A chute leads chips and coolant from a lathe onto a conveyor belt. This is its left wall, seen from the discharge end. Lengths count from that end, widths from the conveyor's middle, heights from its underside.

- Rim: 254 ± 2 mm high, 5 to 10 mm inside the lathe's outlet skirt, which is 460 mm wide.
- Seat: 1,410 to 2,090 mm long, along an upright strip with its face at 224.5 mm. M4 threads at 1,450, 1,750 and 2,050 mm, 159 mm high. The chute must shift 2 mm sideways and lengthways. Once it is in place, shims 0.5 to 4 mm thick fill the gap between wall and strip, and washers 12 mm wide lie under the screws' heads.
- Below lies a ledge, 127 mm high, that ends at 171 mm. Chips must not pile up against the wall there. A round nut, 18 mm wide and 10 high, stands on it at 190 mm, 1,825 mm along.
- An upright cross plate joins it at 1,412 mm. The tail apron slopes 21° down to the belt; its mid-plane is 139.9 mm high at 2,088 mm.
- At worst 30 kg of chips land on it.
- 200 a year.

The wall must stand close inside the lathe's skirt and keep chips from piling up at its foot. One laser-cut blank of 3 mm S235 with a single fold does both, and welds to the other chute plates.

The wall is 676 mm long, for 2 mm of play at each end. Its outer face at 222.5 mm leaves 7.5 mm to the skirt, or 5.5 to 9.5 once shifted. Slots of 10 x 6 mm let the M4 screws follow, 3 mm each way lengthways.

The foot slopes 21° like the apron, so the two meet in a mitre at 45° in plan. The mitre starts 4.5 mm down the slope, clear of the bend. The foot's lower edge hangs 0.2 mm over the ledge: 30 kg of chips spread along the foot bend it by only about 0.01 mm, and under a far heavier load it comes to rest there instead of bending further. A notch of 16 mm radius in that edge clears the round nut. The rim's free corner at the tail is rounded to 3 mm for hands.

The part in OpenSCAD (millimetres):

```openscad
// Chute side left.

$fn = 96;

WALL = 3;
CORNER_R = 3;  // of sheet corners that hands meet
TAIL_EYE = [190, 1825];
EYE_NOTCH_R = 16;
CHUTE_Y0 = 1410;
CHUTE_Y1 = 2090;
CHUTE_H = 254;
CHUTE_T = WALL;
CHUTE_PLAY = 2;
STRIP_L = CHUTE_Y1 - CHUTE_Y0;
CHUTE_L = STRIP_L - 2 * CHUTE_PLAY;
// the aprons that lead chips off the ledges
SLOPE_Z = 141.5;
SLOPE_L = 36;
SLOPE_ANGLE = 21;
SLOPE_RUN = SLOPE_L * cos(SLOPE_ANGLE);
MITRE_START = 1.5 * CHUTE_T;  // the mitres begin clear of the side's bend
CHUTE_SCREW_Z = 159;
CHUTE_SCREW_PITCH = 300;
CHUTE_SLOT = [10, 6];

eps = 0.01;
end = CHUTE_L / 2;
top = CHUTE_H - SLOPE_Z;

function polar(centre, radius, degrees) = centre + radius * [cos(degrees), sin(degrees)];

function arc(centre, radius, from, to, steps = 24) =
    [for (i = [0:steps]) polar(centre, radius, from + (to - from) * i / steps)];

// Section of the wall and its foot, bent on an inside radius of one thickness.
module folded(t) {
    turn = 90 - SLOPE_ANGLE;
    setback = 1.5 * t * tan(turn / 2);
    centre = [-1.5 * t, setback];
    foot = polar([0, 0], SLOPE_L, 180 + SLOPE_ANGLE);
    polygon(concat(
        [[t / 2, top]],
        arc(centre, 2 * t, 0, -turn),
        [polar(foot, t / 2, -turn), polar(foot, -t / 2, -turn)],
        arc(centre, t, -turn, 0),
        [[-t / 2, top]]
    ));
}

module slot(size) {
    hull()
        for (side = [-1, 1])
            translate([side * (size[0] - size[1]) / 2, 0])
                circle(d = size[1]);
}

// Extrudes a profile of (y, z) to both sides of x = 0.
module across(amount) {
    rotate([90, 0, 90])
        linear_extrude(2 * amount, center = true)
            children();
}

// Edge of the mitre, along the foot.
function mitre_y(x) = end + SLOPE_RUN / SLOPE_L * (x + MITRE_START);

// Wall with a sloping foot, mitred at the tail. Origin: the corner of its middle line, halfway along.
module chute_side_right() {
    difference() {
        rotate([90, 0, 0])
            linear_extrude(2 * end, center = true)
                folded(CHUTE_T);

        // rounded top corner
        across(CHUTE_T)
            translate([end - CORNER_R, top - CORNER_R])
                difference() {
                    square(CORNER_R + eps);
                    circle(CORNER_R);
                }

        rotate([0, -SLOPE_ANGLE, 0])
            linear_extrude(2 * CHUTE_T, center = true) {
                x0 = -MITRE_START + eps;
                x1 = -SLOPE_L - eps;
                polygon([[x0, mitre_y(x0)], [x1, mitre_y(x0)], [x1, mitre_y(x1)]]);
                translate([-SLOPE_L, TAIL_EYE[1] - CHUTE_Y0 - STRIP_L / 2])
                    circle(EYE_NOTCH_R);  // clears the eye bolt's nut
            }

        across(CHUTE_T)
            for (i = [-1:1])
                translate([i * CHUTE_SCREW_PITCH, CHUTE_SCREW_Z - SLOPE_Z])
                    slot(CHUTE_SLOT);  // under the washers
    }
}

mirror([1, 0, 0])
    chute_side_right();
```
